- Stiffens the inside corner where two upright foot boards meet under a bureau, so that the corner stays square when the piece is dragged.
- Datum: the inside corner line, with z = 0 at the top of the foot. The floor is at z = -191.
- The two board faces stand at 90 degrees. At the front feet both are walnut boards 36 mm thick with the grain lying level.
- At the rear feet one of the two is a narrow bracket. It reaches only 20 mm from the corner at the floor, widening evenly to 48 mm at the top. The part must not show past it.
- The base frame lies on top of the feet, so nothing may rise above z = 0.
- A front foot carries up to 700 N.
- The same part has to serve all four corners: 160 a year.

A plain square block does this: 35 x 35 mm and 70 mm high, glued to both faces, with its top level with the foot. It is walnut, sawn and planed, and can come from offcuts of the 36 mm foot boards. It is out of sight, so it gets no finish.

The height is set by two things. The rear bracket is 35 mm wide only down to about 89 mm below its top, so a taller block would stick out past its sloping edge. And the foot boards swell and shrink in height. A block over the full 191 mm would fight all of that movement, while 70 mm holds little more than a third of it.

Each glued face is 35 x 70 = 2450 mm². Even if one face took the whole 700 N, the shear would be 0.3 MPa, which is low for wood glue.

The model, in CadQuery:

```python
"""Glue block. The origin is the middle of its top, 17.5 mm from each of the two glued faces that meet at the inside corner line."""

import cadquery as cq

BLOCK_W, BLOCK_H = 35, 70

result = cq.Workplane("XY").rect(BLOCK_W, BLOCK_W).extrude(-BLOCK_H)
```
